This part carries the fleet's colour on the side of a port vehicle's end beam, and gets replaced when it's scraped. It lies on the beam's flat side, a 20 mm steel plate.

Positions are (distance from the vehicle's middle, height above ground), in mm. The free face is bounded by a slanting joint from (3,145, 1,594) to (2,890, 1,231), then down to (2,890, 1,173), then by the beam's lower edge rising to (5,300, 1,465). Along these edges welded plates stand 8 to 10 mm proud. A row of open 14 mm holes at height 1,600, from 4,270 to 4,920, must stay clear. A container guide begins at 5,555.

It bears no load beyond wind, spray and the pressure washer. We need 160 a year.

With no load to carry, thin sheet is enough: 2 mm mild steel, laser cut flat and painted. There is no bend, so the same blank turned over fits the other side.

The outline follows the beam so that the colour fills the face. It stays 6 mm from the proud plates along the joint and the lower edge, which clears their welds and lets water out. The top edge is level at 1,584 mm, 9 mm under the row of holes. The outer end is cut square at 5,350 mm, about 200 mm short of the container guide.

Seven 9 mm holes take M8 screws into the beam's plate, which is thick enough to thread. One sits low by the joint, three follow the lower edge and three run along the top. Along the top they stand up to 1,140 mm apart. The sheet lies flat on the beam, which backs it against a push only: wind or a washer's jet that gets behind the lower edge can lift it. Without the three screws that follow it, that edge would have none for 2,330 mm; with them it is held about every 580 mm. The beam's designer is asked for three M8 threads to match, at (3,560, 1,300), (4,140, 1,370) and (4,715, 1,440).

CAD program (CadQuery, mm):

```python
"""Outer side panel."""

import math
import cadquery as cq

PLATE_T = 15
BELLY_Y, BELLY_Z, BELLY_ANGLE = 5300, 1465, 6.9
SPLICE_KNEE = (3125, 1600)
SPLICE_HEEL = (2870, 1237)
SPLICE_PAD_T = 5
PANEL_T, PANEL_TOP, PANEL_TIP = 2, 1584, 5350
OUTER_PANEL_SCREWS = [(2980, 1250), (3560, 1300), (4140, 1370), (4715, 1440), (3190, 1545), (4150, 1545), (5290, 1525)]
SLOPE = math.tan(math.radians(BELLY_ANGLE))
SPLICE_BACK = SPLICE_PAD_T + PLATE_T
CLEARANCE = {3: 3.4, 5: 5.5, 6: 6.6, 8: 9, 10: 11, 12: 13.5, 16: 17.5, 20: 22, 24: 26, 30: 33}


def belly(y):
    """Lower edge of the webs."""
    return BELLY_Z - (BELLY_Y - y) * SLOPE


def splice_line(offset):
    """A line beside the joint between two modules, from the knee down to the webs' lower edge."""
    drop = offset * math.tan(math.atan2(SPLICE_KNEE[0] - SPLICE_HEEL[0], SPLICE_KNEE[1] - SPLICE_HEEL[1]) / 2)
    return [(SPLICE_KNEE[0] + offset, SPLICE_KNEE[1] - drop),
            (SPLICE_HEEL[0] + offset, SPLICE_HEEL[1] - drop),
            (SPLICE_HEEL[0] + offset, belly(SPLICE_HEEL[0] + offset))]


def make_outer_side_panel():
    knee, heel, foot = splice_line(SPLICE_BACK + 6)
    top = heel[0] + (knee[0] - heel[0]) * (PANEL_TOP - heel[1]) / (knee[1] - heel[1])
    return (
        cq.Workplane("YZ")
        .polyline([(top, PANEL_TOP), heel, (foot[0], foot[1] + 6), (PANEL_TIP, belly(PANEL_TIP) + 6), (PANEL_TIP, PANEL_TOP)])
        .close()
        .pushPoints(OUTER_PANEL_SCREWS)
        .circle(CLEARANCE[8] / 2)
        .extrude(PANEL_T / 2, both=True)
    )


result = make_outer_side_panel()
```
